Two identical plates, one above and one below, hold the folding blades of a drone's rotor. Please design the plate.

Take the rotor shaft's axis as datum. The blades swing on 6 mm shoulder screws at x = ±28 mm, whose shoulders pass through both plates; any play there lets the blades rattle. Two M5 screws at y = ±15 mm clamp the stack to the hub. Between the plates sits a spacer, 25 mm along x, 44 mm along y and 12 mm thick. Round each pivot, a bush flange 14 mm across bears on the lower plate and disc springs 12.5 mm across on the upper one.

At 3,200 rpm each blade pulls outward with about 2.3 kN, shared by the two plates, and lifts with 73 N. The rotor works outdoors in spray. We need 240,000 plates a year.

Each plate takes half of a blade's pull, 1.15 kN, at a 6 mm hole. In a 4 mm plate the pin's pressure is 1,150 / (6 x 4) = 48 MPa. Across the hole the plate is about 29 mm wide, so 23 mm of metal remains and carries only 12 MPa. The hole decides, because it must not wear oval under a load that starts and stops with every flight. That calls for a hard alloy, 7075-T6.

The part is flat and needed in large numbers, so it is blanked, with the two 5.5 mm screw holes pierced in the same stroke. The pivot holes are drilled and reamed to 6 mm afterwards, since a pierced edge is too rough and tapered for a close pin. Bare 7075-T6 pits in spray, so the plate is anodised last; the reamer allows for the film, and the holes finish at 6 mm.

In plan it is an eight-sided lozenge, 80 x 48 mm. It covers the spacer's 44 mm in the middle, leaves 12 mm beyond each pivot, and has its corners rounded to 8 mm.

The model, in OpenSCAD:

```openscad
// Clamp plate.

$fn = 96;

CLEAR_M5 = 5.5;
eps = 0.5;

PIN_D = 6;
BLADE_PIVOT = 28;
PLATE_T = 4;
SPACER = [25, 44, 12];
HUB_SCREWS = [[0, 15], [0, -15]];
BLADES = [0, 180];

// A polygon with rounded corners.
module outline(points, radius) {
    offset(r = radius) offset(delta = -radius) polygon(points);
}

// Round holes, d across, from z0 to z1.
module holes(d, z0, z1, at) {
    for (p = at)
        translate([p[0], p[1], z0 - eps])
            cylinder(d = d, h = z1 - z0 + 2 * eps);
}

module blade_plate_plan() {
    x = BLADE_PIVOT + 12;
    y = SPACER[1] / 2 + 2;
    outline([[x, -9], [x, 9], [8, y], [-8, y], [-x, 9], [-x, -9], [-8, -y], [8, -y]], 8);
}

difference() {
    linear_extrude(PLATE_T) blade_plate_plan();
    holes(CLEAR_M5, 0, PLATE_T, HUB_SCREWS);
    for (turn = BLADES)
        rotate([0, 0, turn]) holes(PIN_D, 0, PLATE_T, [[BLADE_PIVOT, 0]]);
}
```
